The upper arm of a guide robot is two metal plates between a shoulder block and an elbow motor. Cover its front half. Datum: elbow axis, at the middle of the motor's thickness; x outboard, y back, z up, mm.
- Plates: outer faces at y ±19, screw heads to y ±22.
- The rear plate carries the cover. Its inner face is at y 16, and M3 screws come through it from behind at (x 3, z 89) and (x 3, z 168). The front plate has 10 mm holes there.
- A back cover meets this one at y 0, 72 wide at z 52 and 86 at z 197.
- Shoulder: the chest ends on a face through (x −19, z 229) whose top leans 15° outboard. From y 0 it falls back inboard by 3° toward front and rear. The arm turns against it.
- Cuff: its curved upper edge runs through z 82, 52 and 72 at x −41, 5 and 54.
- Visitors will touch it, and no screw may show in front.
- One for each robot, 80 a year.

No screw may show, so the fixing has to reach back to the rear plate. Two bosses run from the front wall right through the arm, over 50 mm, and end on that plate's inner face. Each takes an M3 insert, melted in. The bosses are 7.6 mm thick at the end and widen slightly toward the wall. At the front plate they are 8.3 mm, so its 10 mm holes clear them.

Such long bosses in a closed, curved shell suit nylon powder printing, which needs no mould for 80 pieces. The wall is 2.5 mm PA12, painted.

Along the seam the inner half of the wall continues 2.2 mm as a lip, which will hold the back cover flush. The shoulder end is cut flat with the same 15° lean, square to the axis on which the arm turns, so the opening keeps its gap: 2 mm to the chest at y 0, and about 4 mm at the front, where the chest falls back. The lower edge follows the cuff with a 0.4 mm gap.

CAD program (build123d, mm):

```python
"""Left upper arm front.

Drawn where it stands on the robot: x from the robot's middle, z from the floor. The brief's elbow datum is at (181, 0, 948).
"""

import functools
import math
from bisect import bisect
from itertools import accumulate
from build123d import *

SUB = Mode.SUBTRACT
LEFT, RIGHT = SIDES = (1, -1)
FRONT, BACK = (-1, 1)
UP = (0, 0, 1)


def polar(radius, angle):
    return radius * math.cos(math.radians(angle)), radius * math.sin(math.radians(angle))


def tan(angle):
    return math.tan(math.radians(angle))


SHEET = 3.04
CLEAR = {3: 3.4, 4: 4.5, 5: 5.5, 6: 6.6, 8: 9}
WALL = 2.5
SEAM = 0.4
INSERT_D = 4
INSERT_L = 6
SHOULDER_X = 163
SHOULDER_Z = 1177
DROOP = 15
SERVO_W = 32
UPPER_ARM = ((976, 153, 220, -33, 33, 2.5), (1000, 151, 223, -35, 35, 2.5), (1050, 152, 229, -38, 38, 2.5), (1100, 153, 234, -41, 41, 2.5), (1145, 150, 236, -44, 44, 2.5),
             (1176, 146, 232, -45, 45, 2.5), (1193, 146, 224, -42, 42, 2.4), (1207, 149, 210, -34, 34, 2.3), (1215, 154, 197, -24, 24, 2.2), (1220, 162, 184, -12, 12, 2))
CUFF_EDGE = ((140, 1030), (164, 1004), (186, 1000), (208, 1002), (235, 1020))
ELBOW_Z = 948
UPPER_SCREWS = ((184, 1037), (184, 1116))


def frame(origin, z_dir=UP, x_dir=None):
    return Plane(origin, x_dir=x_dir, z_dir=z_dir).location


def facing(y, way):
    """The upright plane at y whose normal points to the front (-1) or the back (1)."""
    return Plane((0, y, 0), x_dir=(1, 0, 0), z_dir=(0, way, 0))


def on_front(spots, y, way):
    return [frame((x, y, z), (0, way, 0), (1, 0, 0)) for x, z in spots]


def shoulder_axis(side):
    c, s = polar(1, DROOP)
    return Vector(side * c, 0, -s)


def shoulder(side, out=0):
    """On the shoulder's axis, so far outside the seam, which lies 1 mm outside the chest's end: z outward, x down."""
    axis = shoulder_axis(side)
    return frame(Vector(side * SHOULDER_X, 0, SHOULDER_Z) + axis * out, axis, (side * axis.Z, 0, -abs(axis.X)))


def row_at(rows, z):
    """The row at any height, on curves that pass through the rows and never overshoot them."""
    k = min(max(bisect([r[0] for r in rows], z) - 1, 0), len(rows) - 2)
    h = rows[k + 1][0] - rows[k][0]
    t = min(max((z - rows[k][0]) / h, 0), 1)

    def slope(j, i):
        a, b = ((rows[m + 1][i] - rows[m][i]) / (rows[m + 1][0] - rows[m][0]) for m in (max(j - 1, 0), min(j, len(rows) - 2)))
        return 2 * a * b / (a + b) if a * b > 0 else 0

    return [(1 + 2 * t) * (1 - t) ** 2 * rows[k][i] + t * (1 - t) ** 2 * h * slope(k, i) + t * t * (3 - 2 * t) * rows[k + 1][i] + t * t * (t - 1) * h * slope(k + 1, i) for i in range(1, 6)]


def inset(rows, z, wall):
    """The row of the surface that lies a wall inside the skin (outside, if negative)."""
    ring = [(row_at(rows, z + rise), run) for run, rise in (polar(wall, a) for a in range(-90, 91, 3))]
    low, high = (max, min) if wall > 0 else (min, max)
    return low(r[0] + w for r, w in ring), high(r[1] - w for r, w in ring), low(r[2] + w for r, w in ring), high(r[3] - w for r, w in ring), row_at(rows, z)[4]


def section(z, x0, x1, y0, y1, n, start):
    """A level outline; fullness n is 2 for an ellipse and more for a squarer one."""
    ways = [polar(1, start + 15 * k) for k in range(24)]
    spots = [(c / (size := (abs(c) ** n + abs(s) ** n) ** (1 / n)), s / size) for c, s in ways]
    points = [Vector((x0 + x1 + u * (x1 - x0)) / 2, (y0 + y1 + v * (y1 - y0)) / 2, z) for u, v in spots]
    return Wire(Edge.make_spline(points, periodic=True, parameters=list(range(25))))


@functools.cache
def body(rows, wall=0, low=None, high=None, start=105):
    """A smooth solid lofted through the rows, at even steps along its outline."""
    low, high = low or rows[0][0], high or rows[-1][0]
    fine = [(z, *inset(rows, z, wall)[:4]) for z in (low + (high - low) * k / 200 for k in range(201))]
    run = [0, *accumulate(math.hypot(b[0] - a[0], max(abs(v - u) for u, v in zip(a[1:], b[1:]))) for a, b in zip(fine, fine[1:]))]
    count = min(max(round(run[-1] / 14), 6), 26)
    steps = [(min(bisect(run, s := run[-1] * k / count) - 1, 199), s) for k in range(count + 1)]
    heights = [low + (high - low) * (i + (s - run[i]) / (run[i + 1] - run[i])) / 200 for i, s in steps]
    return Solid.make_loft([section(z, *inset(rows, z, wall), start) for z in heights])


def parting(side, y=0):
    return facing(y + side * SEAM / 2, side)


def through(sketch, y0, y1):
    """A front view outline drawn out from y0 to y1."""
    return [Solid.extrude((Plane.XZ.offset(-y0) * face), (0, y1 - y0, 0)) for face in sketch.faces()]


def block(x0, x1, y0, y1, z0, z1):
    return Solid.make_box(abs(x1 - x0), abs(y1 - y0), abs(z1 - z0), Plane((min(x0, x1), min(y0, y1), min(z0, z1))))


def peg(place, d, length, draft=0, start=0):
    """A round bar along the place's z; with draft it widens as it goes."""
    plane = Plane(place * Pos(0, 0, start))
    return Solid.make_cone(d / 2, d / 2 + length * tan(draft), length, plane) if draft else Solid.make_cylinder(d / 2, length, plane)


def insert_boss(place, cored=10):
    """A boss that rises from its seat to the wall, with the hole for an M3 insert."""
    return peg(place, 7.6, 110, 0.6) - [peg(place, INSERT_D, INSERT_L + 2, start=-1), peg(place, 3.8, cored, -0.5)]


def screw_well(place, d, hole=None):
    """A boss that is sunk from outside: its body, and the well and hole that are cut from it."""
    well = 2 * d + 1.5
    return peg(place, well + 3.2, 130, 0.8), peg(place, well, 130, 0.8, WALL) + peg(place, hole or CLEAR[d], WALL + 1, start=-0.5)


def arm_half(rows, side, y, spots, seat, openings):
    """Half of an arm shell, parted at y. The front has a lip and insert bosses, the back a rebate and screw wells."""
    def layer(wall):
        return body(rows, wall, rows[0][0] + wall, rows[-1][0] - wall, -90 * side)

    seats = on_front(spots, seat, side)
    with BuildPart() as shell:
        add(layer(0))
        split(bisect_by=parting(side, y))
        if side == FRONT:
            add(layer(WALL / 2 + 0.15) & block(0, 300, y - 2, y + 2, 0, 2000))
            add(layer(WALL), mode=SUB)
            add([insert_boss(place) & layer(WALL / 2 + 0.15) for place in seats])
        else:
            bosses, wells = zip(*(screw_well(place, 3) for place in seats))
            add((layer(WALL / 2 - 0.15) & block(0, 300, y - 2, y + 2.4, 0, 2000)) - bosses, mode=SUB)
            add(layer(WALL) - bosses, mode=SUB)
            add(list(wells), mode=SUB)
        for opening in openings:
            add(opening, mode=SUB)
    return shell.part


def under_cuff_edge(lift=0):
    with BuildSketch() as region:
        with BuildLine():
            edge = Spline([(x, z + lift) for x, z in CUFF_EDGE])
            Polyline(edge @ 1, (CUFF_EDGE[-1][0], ELBOW_Z), (CUFF_EDGE[0][0], ELBOW_Z), edge @ 0)
        make_face()
    return through(region.sketch, -60, 60)[0]


@functools.cache
def upper_arm_half(side):
    inboard = block(-80, 60, -80, 80, -60, 0).moved(shoulder(LEFT, 1))
    return arm_half(UPPER_ARM, side, 0, UPPER_SCREWS, SERVO_W / 2 + SHEET * (side == BACK), [under_cuff_edge(SEAM), inboard])


result = upper_arm_half(FRONT)
```
